A push clamp with 6 kN of thrust is screwed to a 15 mm steel cradle plate on a welding fixture. The thrust acts above the plate and tries to bend it. Design the side cheek that stiffens the plate. One stands on each side of the clamp, two clamps to a cell: 600 a year.

Measure y along the thrust from a line 6 mm behind the clamp's base, z up from the plate, and x sideways from the clamp's middle.

- Plunger: z = 36, with a 26 mm pad at its tip.
- Clamp base: y = 6 to 124, x up to 32. Its pivot pin reaches x = 38 at y = 21, z = 50.
- Plate: from y = 48 to 152 it narrows, to x = 52 on one side.
- Two round ties, 10 mm in diameter, join the cheeks at y = 137, z = 16 and 54.5. The pad passes between them.

Bare, oiled steel, near the arc.

Thrust at 43.5 mm above the plate's middle bends it with 6,000 x 0.0435 = 261 N m. An upright rib adds far more stiffness for its weight than a thicker plate, so each cheek is a flat piece on edge, laser-cut from 8 mm S235 and welded down.

It stands from x = 40 to 48. That clears the pivot pin by 2 mm and leaves 4 mm of plate outside for a weld where the plate is narrow. Its length of 150 mm spans almost the whole narrow part.

The front end is 70 mm high, to hold both ties. Their holes are 10.2 mm, so the bars slip in before welding. Between the ties 28.5 mm stays free for the 26 mm pad. The rear end is 62 mm high, and the middle dips to 25 mm between sloping sides. Upper corners are rounded to 6 mm, since a hand works the clamp beside them. That rounds only the outline, and the laser leaves sharp edges along both faces. So each cheek is tumbled after cutting, while it is still loose, which breaks them by about 0.5 mm; then it is welded. Tumbling breaks the rims of the tie holes too, which helps the bars in.

CAD program (CadQuery, mm):

```python
"""Cradle cheek, drawn flat: x here is the brief's y, y is its z, and z runs through the thickness, along the brief's x."""

import cadquery as cq

NEST_T = 8
CHEEK_TIES = [(137, 16), (137, 54.5)]
CHEEK_TIE_D = 10

corners = [(0, 0), (150, 0), (150, 70), (120, 70), (95, 25), (50, 25), (35, 62), (0, 62)]
thickness = NEST_T  # edges are drawn sharp; tumbling breaks them by about 0.5 before welding

result = (
    cq.Workplane("XY")
    .polyline(corners)
    .close()
    .extrude(thickness)
    # upper corners
    .edges("|Z")
    .filter(lambda e: e.Center().y > 60)
    .fillet(6)
    # bottom of the cradle
    .edges("|Z")
    .filter(lambda e: 20 < e.Center().y < 30)
    .fillet(10)
    # tie holes
    .faces(">Z")
    .workplane(origin=(0, 0, 0))
    .pushPoints(CHEEK_TIES)
    .hole(CHEEK_TIE_D + 0.2)
)
```
